At the foot of a fluted lamp column, a flat cover keeps UV light out of the robot below and clamps a plastic trim ring.

Datum: column axis.
- Column radius 102 mm, with six open bays 60° apart, the first at 30° to the x axis, each 58 mm wide at the mouth.
- In each bay, measured along and across its centre line, a 0.5 mm reflector runs through (95.3, 30.4), (65.9, 17.6), (71, 0) and the mirrored points. It slides in later from above and must pass the cover.
- In each bay stands a lamp holder of 26 mm diameter, at radius 89, taller than the cover's level.
- Four M3 spacers at radius 121 carry the cover, at 45° to the axes. Their tops are level with the top of the trim ring.
- The trim ring's opening has a radius of 125 mm.
- The cover is lowered over the column from its top.
- Strong 254 nm light; 300 a year.

Light falls straight down the bays, so a plain ring round the column would leave six holes. The cover therefore has a tongue in each bay. Such an outline needs no tool, only 0.8 m more cutting on the laser, which takes some seconds, and aluminium doesn't age under UV as a plastic would. It is 1.5 mm sheet, powder coated. The coat does age: it will yellow and chalk in time, but the metal under it shades as well as before.

The outer radius of 130 mm reaches 5 mm over the trim ring. As yet the ring is level with the spacers, so the cover only touches it and doesn't clamp it, and a ring moulded slightly low would rattle. The ring's designer is therefore asked to make the ring 0.3 mm higher, so that the screws press the cover onto it, even if it comes out 0.2 mm low. The cover stays flat for this: ring and sheet give by the 0.3 mm as the screws are tightened. Inside, the opening clears the column by 1.5 mm. Each tongue follows the W of the reflector at the same 1.5 mm distance: the cover slides down the bare bays, and the reflectors still pass it afterwards. A 27 mm hole in each tongue fits round the lamp holder with 0.5 mm to spare, so little light gets by.

Four 3.4 mm holes take the M3 screws. At radius 121 they lie 19 mm from the column, which leaves room for a screwdriver beside it.

The part in build123d (millimetres):

```python
"""Foot cover. Clamps the trim ring and shades the inside from the lamps; a tongue reaches into each bay and follows its reflector."""

import math
from build123d import *

CUT = Mode.SUBTRACT


def sin(angle):
    return math.sin(math.radians(angle))


def cos(angle):
    return math.cos(math.radians(angle))


def around(radius, angles):
    return [(radius * cos(a), radius * sin(a)) for a in angles]


CLEAR = {3: 3.4, 4: 4.5, 5: 5.5, 6: 6.6, 10: 10.5}
LAMP_ANGLES = range(30, 360, 60)
COVER_T = 1.5
COVER_R = 130
COVER_GAP = 1.5
COVER_SCREWS_AT = around(121, range(45, 360, 90))  # 19 clear of the column, for the driver
COLUMN_R = 102
BAY_X = 91
BAY_R = 31
BAY_MOUTH = 58
REFLECTOR_T = 0.5
REFLECTOR_RIDGE = 20
REFLECTOR_VALLEY = 35
REFLECTOR_EDGE = 98
REFLECTOR_PLAY = 0.1
LAMP_R = 89
LAMPS = around(LAMP_R, LAMP_ANGLES)
HOLDER_D = 26


def circles(d, places, mode=CUT):
    with Locations(*places):
        Circle(d / 2, mode=mode)


def reflector_line():
    """The middle of the sheet, about the bay's centre: edge, valley, ridge, valley, edge. Edges and valleys lie on the bay's wall."""
    r = BAY_R - REFLECTOR_PLAY - REFLECTOR_T / 2
    half = around(r, (180 - REFLECTOR_VALLEY, 180 - REFLECTOR_EDGE))
    return [*[(x, -y) for x, y in half[::-1]], (-REFLECTOR_RIDGE, 0), *half]


line = [(BAY_X + x, y) for x, y in reflector_line()]
with BuildSketch() as tongue:
    Polygon((COVER_R, line[0][1]), (COVER_R, line[-1][1]), *line[::-1], align=None)
    offset(amount=-COVER_GAP - REFLECTOR_T / 2)
    Rectangle(2 * (COLUMN_R + 5), BAY_MOUTH - 2 * COVER_GAP, mode=Mode.INTERSECT)
with BuildPart() as part:
    with BuildSketch():
        Circle(COVER_R)
        Circle(COLUMN_R + COVER_GAP, mode=CUT)
        with PolarLocations(0, 6, LAMP_ANGLES[0]):
            add(tongue.sketch)
        circles(HOLDER_D + 1, LAMPS)
        circles(CLEAR[3], COVER_SCREWS_AT)
    extrude(amount=COVER_T)

result = part.part
```
